This is the upper case of a micro servo. It covers the gears, carries the output and fixes the servo to its mount. Heights are from its lower face, x from its middle.

- Mount: level with the lower face, two M2 screws at x = ±14; 37 mm of length free.
- Middle case: 23.0 × 11.8 mm at the joint, with a 0.4 mm raised deck, 20.9 × 9.7 mm, that enters between the screw bosses.
- Output gear, x = −5.6: teeth 9.76 mm across up to 8.7; 5 mm journal from there to 11.4, 52 N sideways. Its stop lug, 2.5 mm wide, 3.45 to 4.88 mm from the axis, points to −x at centre and rises to 9.9. Stop it at 90° each way, against 0.18 N m.
- Hub flange: underside 11.6.
- Second gear, x = −5.6: 9.9 mm wheel from 0.6 to 1.7.
- Motor pinion, x = 5.95: 2.85 mm across, up to 1.6.
- Third gear, x = 0.4: 9.6 mm wheel from 2.0 to 4.0, 3.76 mm pinion up to 8.7.
- Its 1 mm pin ends at 10.3 ± 0.1 and needs support, 32 N.
- Four 1.2 mm tapping screws at (±10.15, ±4.5) enter 3.8 mm.

Volume: 200,000 a year.

The output gear and the third gear's pinion rise well above the body. I cover them with a round turret and a narrow lobe, which keeps the rest of the roof low. The turret is 11.6 mm across, and the wall beside the output gear is down to 0.74 mm. PA6 flows well enough for that, and it takes self-cut threads.

A sleeve bored 5.06 mm carries the journal. Its lower end holds the gear down with 0.1 mm of play. Its upper end stands 0.05 mm under the hub's flange and takes a push from above.

Two ribs, 1.6 mm thick, run from the sleeve to the turret wall. Their faces lie 1.25 mm from the axis, half the lug's width, so the lug lands flat at 90°. A blind 1.01 mm hole under the lobe supports the pin and leaves 0.2 mm over its nominal end.

The ears are 2.3 mm thick with 2.2 mm holes, slotted to the tips. Pilot holes of 0.95 mm take the screws. All of it draws along one axis.

The part in build123d (millimetres):

```python
"""Top case, with its lower face at z = 0. Constants for places in height count from the servo's underside, HIGH_SEAM lower."""

import math
from collections import namedtuple
from build123d import *

CASE_L, CASE_W, CASE_H = 23.2, 12, 22.6
LOW_SEAM, HIGH_SEAM = 5.2, 15.8
TOP_CORNER_R = 0.5
EDGE_R = 0.4
BLEND_R = 0.15  # at the foot of the turret and the roots of the ears
DRAFT = 0.5
WALL = 1
ROOF = 1.2
FIT = 0.05  # margin for picking corners and faces, and at the ends of the ears' blends
LEAD_IN = 0.2
ROOT_R, FLOOR_R = 0.25, 0.15  # inside corners of the mouldings
EAR_SPAN, EAR_T, EAR_R = 32.8, 2.3, 0.3
EAR_PITCH, EAR_HOLE, EAR_SLOT = 28, 2.2, 1.1  # 9 g servo mount, two M2 screws
TURRET_D, TURRET_H = 11.6, 4.3
LOBE_W, LOBE_X = 5.7, 0.8
RECESS_X, RECESS_L, RECESS_W, RECESS_DEPTH = 7.3, 6.6, 10.2, 0.2  # for the label
SCREW_PITCH = 0.4
SCREW_X, SCREW_Y = 10.15, 4.5
SCREW_HOLE, PILOT_D, PILOT_DEPTH, BOSS_R = 1.3, 0.95, 5.4, 1.5
Stage = namedtuple("Stage", "module pinion wheel shift pinion_d wheel_d face")
STAGES = [
    Stage(0.3, 7, 30, 0.4, 2.85, 9.4, 0.8),
    Stage(0.25, 10, 38, 0.5, 3.2, 9.9, 1.1),
    Stage(0.25, 11, 37, 0.35, 3.42, 9.6, 2),
    Stage(0.4, 7, 23, 0.3, 3.76, 9.76, 4.4),
]
END_PLAY = 0.05
WHEEL_GAP = 0.3
PIN_D = 1
PIN_L = 13
PIN_SEAT = 2.15
PIN_PLAY = 0.01
PIN_END_ROOM = 0.2
PIN_BOSS_D = 2.6
TIP_GAP, LOBE_ROOM_W = 0.15, 4.1
WELL_FLOOR = 15.1
WELL_GAP = 0.2
JOURNAL_D, JOURNAL_PLAY, SLEEVE_D = 5, 0.06, 6.5
STOP_W, STOP_RIB, STOP_GAP = 2.5, 1.6, 0.2
OUTPUT_X, HUB_Z = -5.6, 27.4


def lean(height):
    """How far a drafted wall moves in over that height."""
    return height * math.tan(math.radians(DRAFT))


def centres(stage):
    return stage.module * (stage.pinion + stage.wheel) / 2


IDLER_X = OUTPUT_X + centres(STAGES[3])
MIDDLE_H, TOP_H = HIGH_SEAM - LOW_SEAM, CASE_H - HIGH_SEAM
TOP_L, TOP_W = CASE_L - 2 * lean(MIDDLE_H), CASE_W - 2 * lean(MIDDLE_H)
CEILING = CASE_H + TURRET_H - WALL  # inside the turret
FIRST_Z = WELL_FLOOR + WELL_GAP
SECOND_Z = FIRST_Z + STAGES[0].face + WHEEL_GAP
THIRD_Z = SECOND_Z + STAGES[1].face + WHEEL_GAP
OUTPUT_Z = THIRD_Z + STAGES[2].face + WHEEL_GAP
TRAIN_TOP = OUTPUT_Z + STAGES[3].face
PIN_Z = FIRST_Z - END_PLAY - PIN_SEAT
SCREWS = [(x, y) for x in (-SCREW_X, SCREW_X) for y in (-SCREW_Y, SCREW_Y)]
UP = (Align.CENTER, Align.CENTER, Align.MIN)
DOWN = (Align.CENTER, Align.CENTER, Align.MAX)


def room(length, width, z, gap=0, end=None):
    """The inside of a case of that length and width, between its four screw bosses; end cuts it short along x."""
    with BuildSketch(Plane.XY.offset(z)) as section:
        Rectangle(length - 2 * (WALL + gap), width - 2 * (WALL + gap))
        for x, y in SCREWS:
            with Locations((x + math.copysign(BOSS_R, x), y + math.copysign(BOSS_R, y))):
                RectangleRounded(4 * BOSS_R + 2 * gap, 4 * BOSS_R + 2 * gap, BOSS_R + gap, mode=Mode.SUBTRACT)
        if end is not None:
            with Locations((end, 0)):
                Rectangle(length, width, align=(Align.MAX, Align.CENTER), mode=Mode.INTERSECT)
        corners = [v for axis in (Axis.X, Axis.Y) for wall in (0, -1) for v in section.vertices().group_by(axis)[wall]]
        fillet(list(dict.fromkeys(corners)), ROOT_R)
    return section.sketch


def drafted(sketch, height, radius=0):
    """That sketch raised by height (sunk, if it is negative), with its sides leaning in by the draft and its far edges rounded."""
    start = Plane(origin=(0, 0, sketch.center().Z), z_dir=(0, 0, math.copysign(1, height)))
    with BuildPart() as body:
        extrude(sketch, height, dir=(0, 0, 1))
        draft(body.faces().sort_by(Axis.Z)[1:-1], start, DRAFT)
        if radius:
            fillet(body.edges().group_by(Axis.Z)[-1 if height > 0 else 0], radius)
    return body.part


def rim(part, z, radius, x=0, y=0):
    """The circular edge of that radius about an upright axis."""
    return [e for e in part.edges().filter_by(GeomType.CIRCLE) if (e.arc_center - Vector(x, y, z)).length < 0.01 and abs(e.radius - radius) < 0.015]


ceiling, boss_z, ring_z = CEILING - HIGH_SEAM, TRAIN_TOP + 2 * END_PLAY - HIGH_SEAM, HUB_Z - END_PLAY - HIGH_SEAM
bearing_r, turret_room_r = (JOURNAL_D + JOURNAL_PLAY) / 2, STAGES[3].wheel_d / 2 + TIP_GAP
with BuildSketch() as ears:
    Rectangle(EAR_SPAN, TOP_W)
    with GridLocations(EAR_PITCH, 0, 2, 1):
        Circle(EAR_HOLE / 2, mode=Mode.SUBTRACT)
    with GridLocations(EAR_SPAN, 0, 2, 1):
        Rectangle(EAR_SPAN - EAR_PITCH, EAR_SLOT, mode=Mode.SUBTRACT)
    fillet([v for v in ears.vertices() if abs(v.Y) > FIT], EDGE_R)
with BuildPart() as turret:
    with BuildSketch(Plane.XY.offset(TOP_H - ROOF)) as plan:
        with Locations((OUTPUT_X, 0)):
            Circle(TURRET_D / 2)
        with Locations(((OUTPUT_X + LOBE_X) / 2, 0)):
            SlotCenterToCenter(LOBE_X - OUTPUT_X, LOBE_W)
        fillet(plan.vertices().filter_by_position(Axis.X, OUTPUT_X + 1, LOBE_X - 0.5), EDGE_R)
    extrude(amount=ROOF + TURRET_H)
    draft(turret.faces().sort_by(Axis.Z)[1:-1], Plane.XY.offset(TOP_H), DRAFT)
    fillet(turret.edges().group_by(Axis.Z)[-1], EDGE_R)
with BuildPart() as foot:  # the turret's blend, which ends where the roof's edges round off
    with Locations((0, 0, TOP_H)):
        Box(EAR_SPAN, EAR_SPAN, ROOF, align=DOWN)
    add(turret.part)
    fillet(foot.faces().filter_by_position(Axis.Z, TOP_H - FIT, TOP_H + FIT)[0].inner_wires().edges(), BLEND_R)
    Box(TOP_L - 2 * TOP_CORNER_R, TOP_W - 2 * TOP_CORNER_R, TOP_H + 2 * BLEND_R, align=UP, mode=Mode.INTERSECT)
with BuildPart() as case:
    with BuildSketch():
        RectangleRounded(TOP_L, TOP_W, TOP_CORNER_R)
    extrude(amount=TOP_H, taper=DRAFT)
    fillet(case.edges().group_by(Axis.Z)[-1], EDGE_R)
    add([drafted(ears.sketch, EAR_T, EAR_R), turret.part, foot.part])
    with BuildSketch(Plane.XZ):  # blends at the ears' roots
        with Locations((0, EAR_T)):
            Rectangle(TOP_L - 2 * lean(EAR_T) + 2 * BLEND_R, 2 * BLEND_R)
        with Locations((0, EAR_T + BLEND_R)):
            with GridLocations(TOP_L - 2 * lean(EAR_T) + 2 * BLEND_R, 0, 2, 1):
                Circle(BLEND_R, mode=Mode.SUBTRACT)
    extrude(amount=TOP_W / 2 - TOP_CORNER_R - FIT, both=True)
    with BuildSketch(Plane.XY.offset(TOP_H)):
        with Locations((RECESS_X, 0)):
            RectangleRounded(RECESS_L, RECESS_W, RECESS_DEPTH)
    extrude(amount=-RECESS_DEPTH, mode=Mode.SUBTRACT)

    # Gear room, with the walls thinned beside the wheels
    add(drafted(room(TOP_L, TOP_W, 0), TOP_H - ROOF, FLOOR_R), mode=Mode.SUBTRACT)
    with Locations((OUTPUT_X, 0)):
        Cone(turret_room_r + lean(ceiling), turret_room_r, ceiling, align=UP, mode=Mode.SUBTRACT)
    with Locations((IDLER_X, 0)):
        Cone(turret_room_r, turret_room_r - lean(TOP_H - ROOF), TOP_H - ROOF, align=UP, mode=Mode.SUBTRACT)
    with BuildSketch(Plane.XY.offset(TOP_H - ROOF)):
        with Locations(((OUTPUT_X + IDLER_X) / 2, 0)):
            SlotCenterToCenter(IDLER_X - OUTPUT_X, LOBE_ROOM_W + 2 * lean(TURRET_H))
    extrude(amount=CEILING - CASE_H + ROOF, taper=DRAFT, mode=Mode.SUBTRACT)

    # Output bearing: its lower end holds the gear down, and its upper end takes a push on the hub's flange
    with Locations((OUTPUT_X, 0, boss_z)):
        Cylinder(SLEEVE_D / 2, ring_z - boss_z, align=UP)

    # The two stop ribs run from the bearing to the turret's wall
    with BuildSketch(Plane.XY.offset(ceiling)):
        with Locations((OUTPUT_X, 0)):
            Circle(turret_room_r + WALL / 4)
        with Locations((OUTPUT_X + (STOP_W + STOP_RIB) / 2, 0)):
            Rectangle(STOP_RIB, TURRET_D, mode=Mode.INTERSECT)
    extrude(amount=TRAIN_TOP + STOP_GAP - CEILING)
    with Locations((OUTPUT_X, 0, 0)):
        Cylinder(bearing_r, ring_z, align=UP, mode=Mode.SUBTRACT)
    chamfer(rim(case, boss_z, bearing_r, OUTPUT_X), LEAD_IN)

    # Seat of the idler pin
    with Locations((IDLER_X, 0, boss_z)):
        Cylinder(PIN_BOSS_D / 2, ceiling - boss_z, align=UP)
        Cylinder((PIN_D + PIN_PLAY) / 2, PIN_Z + PIN_L + PIN_END_ROOM - HIGH_SEAM - boss_z, align=UP, mode=Mode.SUBTRACT)
    chamfer(rim(case, boss_z, (PIN_D + PIN_PLAY) / 2, IDLER_X), LEAD_IN / 2)

    # Pilot holes of the case screws
    with Locations(*SCREWS):
        Cylinder(PILOT_D / 2, PILOT_DEPTH, align=UP, mode=Mode.SUBTRACT)
        Cone(SCREW_HOLE / 2, PILOT_D / 2, SCREW_PITCH, align=UP, mode=Mode.SUBTRACT)

result = case.part
```
